Please design a one-piece open vessel for ashing and melting lab samples. It holds at least 18 ml to the brim, weighs at most 30 g and is at most 70 mm tall. The sample must be visible through the side.

It stands on a flat shelf, where it must recover from a 15 degree lean when empty, or hangs in a steel holder. Take the holder's top face and hole axis as datum: a 90 degree countersink, 32 mm across at the face, narrows to a through hole of 26 to 27 mm. The vessel must drop in freely and not jam as the steel cools. Tongs also lift it by the top.

The hanging load is 0.6 N, full of acid. Expect 1,000 °C in air, heating at 150 °C a minute, and hydrochloric, nitric and sulphuric acids. No residue traps, no metal contamination. We need 2,000 a year in batches from ten, under €30 each.

Seeing the sample at 1,000 °C within €30 points to clear fused quartz. Small batches suit a glass lathe: standard drawn tube is closed, flared and beaded in the flame, then annealed.

The 25 mm tube clears the smallest hole by 0.5 mm a side. Its 2 mm wall and 60 mm height give 20 ml and 23 g; a 3 mm wall would miss both capacity and mass.

A round 5 mm bead, 32 mm across, seats on the countersink at a 30.5 mm circle and gives tongs a 3.5 mm ledge. Cooling steel pushes it up the 45 degree seat instead of gripping it. The 2 mm neck radius stays about 0.45 mm clear of the corner of a 26 mm hole.

The 3 mm heel leaves a 19 mm flat foot, so the empty vessel tips at about 18.5 degrees. Inside, a 2 mm corner radius avoids a residue trap, and a 20 mm flare leads out to the smooth lip.

The part in FreeCAD (millimetres):

```python
"""Crucible, upright, with the origin at the centre of the foot's underside.

When it hangs, the holder's top face is at z = 56.46 and the hole's axis is the z axis.
"""

from math import acos, cos, pi, sin
import FreeCAD as App
import Part
from FreeCAD import Vector

BODY_D = 25  # standard tube 25: slides into a holder's hole of 26 to 27
WALL = 2  # wall and floor
HEIGHT = 60  # overall, for 20 ml to the brim
RIM_D = 32
BEAD_R = 2.5  # fire-polished bead: the shoulder for tongs, or for a ring holder countersunk to clear the neck
FLARE_R = 20  # from the bore out to the lip
NECK_R = WALL  # blend under the bead
HEEL_R = 3  # from the wall into a closed, flat floor: tight, for a wide foot
COVE_R = WALL  # inside the heel
BODY_R = BODY_D / 2
BORE_R = BODY_R - WALL


def ray(length, angle):
    """Vector in the XZ plane, at an angle below +x."""
    return Vector(length * cos(angle), 0, -length * sin(angle))


BEAD = Vector(RIM_D / 2 - BEAD_R, 0, HEIGHT - BEAD_R)
NECK_ANGLE = acos((BODY_R + NECK_R - BEAD.x) / (NECK_R + BEAD_R))
FLARE_ANGLE = acos((BORE_R + FLARE_R - BEAD.x) / (FLARE_R - BEAD_R))
SHOULDER = BEAD + ray(BEAD_R, NECK_ANGLE)
LIP = BEAD - ray(BEAD_R, FLARE_ANGLE)
NECK = SHOULDER + ray(NECK_R, NECK_ANGLE)
FLARE = LIP + ray(FLARE_R, FLARE_ANGLE)
HEEL = Vector(BODY_R - HEEL_R, 0, HEEL_R)
COVE = Vector(BORE_R - COVE_R, 0, WALL + COVE_R)

foot = Vector(HEEL.x, 0, 0)
body_bottom = Vector(BODY_R, 0, HEEL.z)
body_top = Vector(BODY_R, 0, NECK.z)
bore_top = Vector(BORE_R, 0, FLARE.z)
bore_bottom = Vector(BORE_R, 0, COVE.z)
floor_edge = Vector(COVE.x, 0, WALL)
floor_centre = Vector(0, 0, WALL)

profile = [
    Part.LineSegment(Vector(0, 0, 0), foot),
    Part.Arc(foot, HEEL + ray(HEEL_R, pi / 4), body_bottom),
    Part.LineSegment(body_bottom, body_top),
    Part.Arc(body_top, NECK - ray(NECK_R, NECK_ANGLE / 2), SHOULDER),
    Part.Arc(SHOULDER, Vector(BEAD.x, 0, HEIGHT), LIP),
    Part.Arc(LIP, FLARE - ray(FLARE_R, FLARE_ANGLE / 2), bore_top),
    Part.LineSegment(bore_top, bore_bottom),
    Part.Arc(bore_bottom, COVE + ray(COVE_R, pi / 4), floor_edge),
    Part.LineSegment(floor_edge, floor_centre),
    Part.LineSegment(floor_centre, Vector(0, 0, 0)),
]
face = Part.Face(Part.Wire([curve.toShape() for curve in profile]))
crucible = face.revolve(Vector(0, 0, 0), Vector(0, 0, 1), 360)

result = crucible
Part.show(result)
```
